- Finger knob for the lock of a hand gauge, turned with 0.05 N m and at worst 0.15 N m, by oily fingers.
- Datum: top of the gauge's handle, z = 0, upward.
- It is carried by a brass screw with a knurled stub of 3.28 mm diameter, from z = 4.5 to 6.2, tapped M2. An M2 pan-head screw (head 4 mm across, 1.6 mm high) secures it.
- Below lies a steel seat, 7.5 mm wide, with a round pocket of 11 mm diameter, floor at z = 1.2. In its middle a 6 mm boss rises to z = 4.
- In use the knob moves 0.15 mm down and 0.76 mm up.
- The storage slot leaves 13 mm above the handle.
- Yearly need: 1,500.

The pocket limits the diameter, so I take 10.2 mm, which leaves 0.4 mm all round. The knob then stands out 1.35 mm on each side of the seat, where finger and thumb reach it. At 0.05 N m each of them pushes with 50 / 10.2 = 5 N, and a straight knurl of 0.6 mm pitch gives the grip.

It is turned from 6061-T6 bar and black anodised. The underside starts at z = 1.7, and a hollow of 6.6 mm diameter, 2.8 mm deep, goes over the boss. Even tightened, the knob clears the pocket floor and the top of the boss by 0.35 mm, so all the thrust goes into the lock.

A 3.2 mm bore is pressed on the stub over 1.7 mm. Above it a counterbore, 4.2 mm wide and 1.4 mm deep, takes the screw's head almost flush. The top is coned down to 6.8 mm. The whole knob is 5.9 mm high, well inside the slot.

The model, in CadQuery:

```python
"""Knob. Here z = 0 is its underside, which lies 1.7 mm above the top of the handle."""

from math import pi
import cadquery as cq

rib_pitch, rib_depth = 0.6, 0.25  # straight knurl DIN 82 RAA 0.6
seat_floor = 1.2
boss_d, boss_h = 6, 4  # carries the lock's thread up inside the knob
knob_d, knob_h, knob_top_d, knob_cone_h, knob_bore_d, knob_bore_h = 10.2, 5.9, 6.8, 1.9, 4.2, 1.4
hollow_d = boss_d + 0.6
stub_d = 3.2
hollow_h = boss_h - seat_floor


def half_section(*points):
    """The outline of a turned piece, from pairs of place on the axis and diameter."""
    return cq.Workplane("XZ").polyline([(d / 2, along) for along, d in points]).close()


def rib_gaps(d):
    """The furrows of a straight knurl."""
    return (
        cq.Workplane("XY")
        .polarArray(d / 2, 0, 360, round(pi * d / rib_pitch))
        .polygon(4, 2 * rib_depth)
    )


knob = half_section(
    (0, hollow_d), (0, knob_d), (knob_h - knob_cone_h, knob_d), (knob_h, knob_top_d), (knob_h, knob_bore_d),
    (knob_h - knob_bore_h, knob_bore_d), (knob_h - knob_bore_h, stub_d), (hollow_h, stub_d),
    (hollow_h, hollow_d),
).revolve(360, (0, 0, 0), (0, 1, 0))
knob = knob.cut(rib_gaps(knob_d).extrude(knob_h))

result = knob
```
